Teachers change this robot's battery from below, with one hex key, and shouldn't lose screws doing it. The hatch closes the bay and carries the battery. Zero is midway between the axles; y runs to the rear.

- Floor plate: opening 108 × 92, centred at zero, with M3 threads around it at (±44, ±52). Screw heads are 5.7 across.
- Battery, 70 × 56, centred at y = -13, under a strap with M3 threads at (±47, -13). Together 0.4 kg; allow 40 N for knocks. The bay lets them move 6 to the rear.
- Other screw heads under the floor leave free the space within x = ±60 and y = ±64.
- The floor plate is 20 above the ground, and 12 must stay free.
- 1,000 a year.

Screws that only need easing can't get lost, so the hatch hangs on four keyholes. Each has a 3.4 mm slot and, 5.5 mm further forward, a 6.5 mm hole that lets the 5.7 mm head through. The teacher eases the screws, slides the hatch back and lowers it. A slot of 38 × 20 behind the battery takes two fingers for this.

In plain 4 mm holes the strap's two screws could still get lost, as they would have to come right out to free the battery. So these holes are keyholes too: a 4 mm slot runs from each (±47, -13) to a 6.5 mm hole 5.5 mm further back. With its screws eased, the strap slides back and lifts off with them still in it.

The blank is 114 × 121 mm. It overlaps the opening by 3 mm at the sides, and by more at the ends, where the first four keyholes lie. Slid back, its rear edge comes to y = 63.5, just inside the free space.

It is flat 2 mm 5052-H32, laser cut, deburred for the fingers and anodised. The sheet and a 1.65 mm screw head leave 16 mm above the ground. A 40 N knock over the 104 mm between screws gives 1,040 N mm. Even across the finger slot, where 76 mm of width remain, that is only 21 MPa.

CAD program (OpenSCAD, mm):

```openscad
// Battery hatch.

$fn = 96;

SIDES = [1, -1];
SHEET = 2;
CLEAR_M3 = 3.4;
WIDE_M3 = 4;
HATCH_W = 114;
HATCH_L = 121;
HATCH_R = 6;
HATCH_SCREW_X = 44;
HATCH_SCREW_Y = 52;
HATCH_Y = -2.5;
HATCH_SLIDE = 5.5;
HEAD_HOLE = 6.5;
FINGER_Y = 32;
FINGER_L = 38;
FINGER_W = 20;
PACK_Y = -13;
STRAP_SCREW_X = 47;

HATCH_SCREWS = [for (sy = SIDES, sx = SIDES) [sx * HATCH_SCREW_X, sy * HATCH_SCREW_Y]];
STRAP_SCREWS = [for (s = SIDES) [s * STRAP_SCREW_X, PACK_Y]];

module rounded_rectangle(w, l, r) {
    offset(r = r)
        square([w - 2 * r, l - 2 * r], center = true);
}

module slot_overall(l, w) {
    hull()
        for (s = SIDES)
            translate([s * (l - w) / 2, 0])
                circle(d = w);
}

// Slot from the screw at the origin to the head hole at y = slide
module keyhole(d, slide) {
    hull() {
        circle(d = d);
        translate([0, slide])
            circle(d = d);
    }
    translate([0, slide])
        circle(d = HEAD_HOLE);
}

module hatch() {
    linear_extrude(SHEET)
        difference() {
            translate([0, HATCH_Y])
                rounded_rectangle(HATCH_W, HATCH_L, HATCH_R);
            translate([0, FINGER_Y])
                slot_overall(FINGER_L, FINGER_W);
            for (p = HATCH_SCREWS)
                translate(p)
                    keyhole(CLEAR_M3, -HATCH_SLIDE);
            for (p = STRAP_SCREWS)  // the strap slides back as far, with its screws in it
                translate(p)
                    keyhole(WIDE_M3, HATCH_SLIDE);
        }
}

hatch();
```
